One of two swinging jaws of an air gripper. Dimensions are from its hinge axis, with the jaw upright.

- Hinge: an 8 mm pin through two plain bushes, 10 mm outside and 8 mm long.
- Drive: an 8 mm roller with a 12 mm track moves on a vertical line 12 mm inboard. From 19 mm below the hinge to 9.45 mm above, it must turn the jaw outward by 90°. It may go 2.3 mm lower.
- Roller force: 1.5 kN normally, 3.1 kN if this jaw alone meets the part.
- Fingers: 12 mm sleeves and M8 screws, 35 and 55 mm up the outer face.
- Room: 18 mm between cheeks, with a floor 10.5 mm below. Under it is a pocket 17 mm wide and 25 mm deep from the hinge, wider and deeper beyond 5.5 mm inboard.
- The cover's edge is 11.5 mm inboard, 23 mm up; the gap there should be screened.
- 2,000 a year.

Between its two end positions the roller swings through 95.9° as seen from the hinge. A straight slot that passes 4.8 mm beside the hinge brings the jaw's turn to 90°. It slopes 70° with the jaw upright, which is where the leverage is wanted.

At 3.1 kN the roller's contact reaches about 1,540 MPa, so the jaw is 16MnCr5: milled soft, case-hardened at hub and lever, then ground. The slot is open at its end for the wheel and for assembly.

- The closing prong is thinned to 13 mm to enter the pocket and still carries the whole 12 mm track. At its 5.6 mm thick root, 3.1 kN acting 11.4 mm out gives about 520 MPa.
- The jaw is 17.95 mm wide, 0.05 mm less than its window.
- A round back of 25 mm radius screens the cover's gap through the swing.
- Finger seats have 0.5 mm corner radii against quench cracks.

The model, in FreeCAD:

```python
"""Jaw."""

from math import acos, cos, degrees, radians, sin, sqrt

import FreeCAD as App
import Part
from FreeCAD import Vector

EDGE = 0.3                      # broken edges and small lead-ins
WINDOW_W = 18
PIVOT_X = 33.5
SEAT_D, SEAT_DEPTH = 12, 2.6
BEARING_SEAT_D = 10
JAW_W = WINDOW_W - 0.05                         # runs greased between the anodised cheeks
ARM_OUT, ARM_T, ARM_TOP, ARM_STEP = 11.65, 16.3, 63.6, 25.5
HUB_R, JAW_FILLET = 10, 4.5
FINGER_M, FINGER_ZS = 8, (35, 55)
FINGER_SEAT_R = 0.5                             # against quench cracks, under the sleeve's chamfer
LOBE_R = 25                                     # fills the cover's notch in its whole width through the swing
LEVER_R, LEVER_ROOT, LEVER_TIP = 26, 10, 6.7    # root and tip from the slot's middle
PRONG_T, RELIEF_R = 13, 0.5                     # the closing prong is thinned to dip below the window's floor
SLOT_W, SLOT_ANGLE, SLOT_START = 8, 70, 10.6
CLOSING_LEAD, OPENING_LEAD = 0.7, 0.2           # at the slot's mouth; the shorter opening flank carries the roller up to the closed stop
DRIVE_PIN_X, DRIVE_PIN_DROP = 21.5, 19          # the drop is below the pivots, with the jaws parallel
CRANK = PIVOT_X - DRIVE_PIN_X
SLOT_OFFSET = CRANK * sin(radians(SLOT_ANGLE)) - DRIVE_PIN_DROP * cos(radians(SLOT_ANGLE))
SIDES = (1, -1)


def reamed(point, normal, d, depth, lead=EDGE):
    """A cutter for a fit, with its lead-in, sunk into the face at that point."""
    hole = Part.makeCylinder(d / 2, depth, point, normal * -1)
    return hole.fuse(Part.makeCone(d / 2 + lead, d / 2, lead, point, normal * -1)).removeSplitter()


def turned(point, angle):
    """A point of the side view, turned about the pivot from x toward z."""
    return App.Rotation(Vector(0, -1, 0), angle).multVec(point)


def on_lever(along, across):
    """A point of the jaw's side view: along the slot from the pivot, and across from the slot's middle toward the closing flank."""
    return turned(Vector(-along, 0, SLOT_OFFSET - across), SLOT_ANGLE)


def on_circle(r, across):
    """How far along the slot a line at that distance from its middle meets a circle about the pivot."""
    return sqrt(r ** 2 - (across - SLOT_OFFSET) ** 2)


def arc(start, end, centre=Vector(0, 0, 0)):
    """The shorter arc between two points about a centre, by default the pivot."""
    out = (start + end) * 0.5 - centre
    middle = centre + out * ((start - centre).Length / out.Length)
    return Part.Arc(start, middle, end).toShape()


def line(start, end):
    return Part.LineSegment(start, end).toShape()


def jaw_outline():
    """Side view of the jaw without its slot: arm, hub, lever and lobe."""
    inner = ARM_OUT - ARM_T
    scoop = ARM_STEP - sqrt(JAW_FILLET ** 2 - (JAW_FILLET - ARM_OUT + HUB_R) ** 2)
    root, *tips = [on_lever(on_circle(r, across), across) for r, across in ((HUB_R, LEVER_ROOT), (LEVER_R, LEVER_TIP), (LEVER_R, -LEVER_TIP))]
    blend = turned(tips[1] * (LOBE_R / LEVER_R), -degrees(acos(LOBE_R / LEVER_R)))

    # fillet between lobe and arm
    neck_x = inner - JAW_FILLET
    neck = Vector(neck_x, 0, sqrt((LOBE_R + JAW_FILLET) ** 2 - neck_x ** 2))
    neck_lobe = neck * (LOBE_R / (LOBE_R + JAW_FILLET))
    neck_arm = Vector(inner, 0, neck.z)

    # fillet between hub and lever
    down = (tips[0] - root).normalize()
    out = Vector(-down.z, 0, down.x)
    foot = root + out * JAW_FILLET
    reach = sqrt((HUB_R + JAW_FILLET) ** 2 - foot.dot(foot) + foot.dot(down) ** 2) - foot.dot(down)
    centre = foot + down * reach
    root_hub = centre * (HUB_R / (HUB_R + JAW_FILLET))
    root_lever = root + down * reach

    step = Vector(ARM_OUT, 0, ARM_STEP)
    scoop_end = Vector(HUB_R, 0, scoop)
    hub_start = Vector(HUB_R, 0, 0)
    arm = Part.makePolygon([
        neck_arm,
        Vector(inner, 0, ARM_TOP - EDGE),
        Vector(inner + EDGE, 0, ARM_TOP),
        Vector(ARM_OUT - EDGE, 0, ARM_TOP),
        Vector(ARM_OUT, 0, ARM_TOP - EDGE),
        step,
    ])
    return Part.Face(Part.Wire(arm.Edges + [
        arc(step, scoop_end, Vector(HUB_R + JAW_FILLET, 0, scoop)),
        line(scoop_end, hub_start),
        arc(hub_start, root_hub),
        arc(root_hub, root_lever, centre),
        line(root_lever, tips[0]),
        arc(tips[0], tips[1]),
        line(tips[1], blend),
        arc(blend, neck_lobe),
        arc(neck_lobe, neck_arm, neck),
    ]))


def slot_flank(side):
    """Corners of one flank of the slot, from its round end out past the lead-in at its mouth."""
    lead = CLOSING_LEAD if side > 0 else OPENING_LEAD
    half, mouth = SLOT_W / 2, on_circle(LEVER_R, side * SLOT_W / 2) - lead
    return [on_lever(SLOT_START, side * half), on_lever(mouth, side * half), on_lever(mouth + 2, side * (half + 2))]


def slot_outline():
    closing, opening = [slot_flank(s) for s in SIDES]
    flanks = Part.makePolygon(closing + [on_lever(2 * LEVER_R, 0)] + opening[::-1])
    end = Part.Arc(opening[0], on_lever(SLOT_START - SLOT_W / 2, 0), closing[0]).toShape()
    return Part.Face(Part.Wire(flanks.Edges + [end]))


def relief_outline():
    """Where the closing prong is thinned on both sides."""
    far = 1.5 * LEVER_R
    start, end = on_lever(on_circle(HUB_R, 0), 0), on_lever(0, SLOT_OFFSET + HUB_R)
    outside = Part.makePolygon([start, on_lever(far, 0), on_lever(far, far), on_lever(0, far), end])
    return Part.Face(Part.Wire(outside.Edges + [arc(end, start)]))


jaw = jaw_outline().translated(Vector(0, -JAW_W / 2, 0)).extrude(Vector(0, JAW_W, 0))
jaw = jaw.makeChamfer(EDGE, [e for e in jaw.Edges if abs(e.CenterOfMass.y) > JAW_W / 2 - 0.01])

for s in SIDES:
    relief = relief_outline().translated(Vector(0, s * PRONG_T / 2, 0)).extrude(Vector(0, s * JAW_W, 0))
    root = [e for e in relief.Edges
            if isinstance(e.Curve, Part.Circle) and abs(e.CenterOfMass.y) < PRONG_T / 2 + 0.01]
    jaw = jaw.cut(relief.makeFillet(RELIEF_R, root))

jaw = jaw.cut(slot_outline().translated(Vector(0, -JAW_W, 0)).extrude(Vector(0, 2 * JAW_W, 0)))

for s in SIDES:
    jaw = jaw.cut(reamed(Vector(0, s * JAW_W / 2, 0), Vector(0, s, 0), BEARING_SEAT_D, JAW_W))

for z in FINGER_ZS:
    face_point = Vector(ARM_OUT, 0, z)
    seat = reamed(face_point, Vector(1, 0, 0), SEAT_D, SEAT_DEPTH)
    floor = [e for e in seat.Edges if abs(e.CenterOfMass.x - (ARM_OUT - SEAT_DEPTH)) < 0.01]
    jaw = jaw.cut(seat.makeFillet(FINGER_SEAT_R, floor))
    jaw = jaw.cut(Part.makeCylinder(FINGER_M / 2, ARM_T, face_point, Vector(-1, 0, 0)))

result = jaw.removeSplitter()
Part.show(result)
```
